Two of these tie a door handle's lever to its housing, so that lifting the lever drags a locking bar down; 6,000 are needed a year, in a handle that gets wet. Each joins a fixed 4 mm pin in the housing, where it runs in a gap 2.4 mm wide, to a 4 mm pin in the lever that is 92.3 mm away when locked, with the lever's roof only 4.9 mm in front of that pin. When the lock lets go, the lever should spring out about 12 mm at its tip before the bar moves, which carries its pin 0.5 mm further from the fixed one; after that each link pulls, with 475 N at worst when someone hauls on the raised lever, and in closing it pushes with about 150 N.

A flat bar with two eyes does this job, so it is laser cut from 2 mm S235, tumbled and zinc plated. At 6,000 a year it needs no press tool. The thickness leaves 0.4 mm in the housing's gap.

One eye is a 4.2 mm hole. The other is a slot 0.5 mm longer, from 92.3 to 92.8 mm, which gives the lever its free start. Once the pin reaches the slot's end, the link pulls.

The link is 8.6 mm wide with round ends, so its edge is 4.3 mm from the pin's centre and, when locked, 0.6 mm under the lever's roof there. That leaves 2.2 mm of steel on each side of an eye: 475 / (2 × 2.2 × 2) = 54 MPa, far below the yield of 235.

With the lever raised by its full 60°, the roof lies square across the link's slotted end. In closing, the pin then sits at the near end of the slot, so an end rounded about the slot's far end, 92.8 mm from the other eye, would reach 4.3 + 0.5 + 0.1 (play) = 4.9 mm past the pin's centre, which would leave no gap and let it scrape the roof. That end is therefore rounded about the slot's near end, at 92.3 mm, which makes the link 100.9 mm long and gives a gap of 0.5 mm. The 1.7 mm of steel left beyond the slot is enough: 475 / (2 × 1.7 × 2) = 70 MPa in shear, about half of what S235 bears before it yields.

In closing, the flat bar could buckle sideways. With a second moment of 5.7 mm⁴ over 92.3 mm, that takes about 1,400 N, against 150.

CAD program (CadQuery, mm):

```python
"""Link. The slotted eye lets the lever spring out while the bar still stands."""

from math import dist
import cadquery as cq

PLAY = 0.2
KNEE = (52, 18)
ANCHOR = (-40, 10.5)
PIN_D = 4
EYE_R = 4.3
PLATE_T = 2
LOST_MOTION = 0.5
LINK_L = dist(KNEE, ANCHOR)

link = (
    cq.Workplane("XY")
    .pushPoints([(LINK_L / 2, 0)])
    .slot2D(LINK_L + 2 * EYE_R, 2 * EYE_R)  # rounded about the slot's near end, to clear the raised lever's roof
    .pushPoints([(0, 0)])
    .circle((PIN_D + PLAY) / 2)
    .pushPoints([(LINK_L + LOST_MOTION / 2, 0)])
    .slot2D(LOST_MOTION + PIN_D + PLAY, PIN_D + PLAY)
    .extrude(PLATE_T)
)

result = link
```
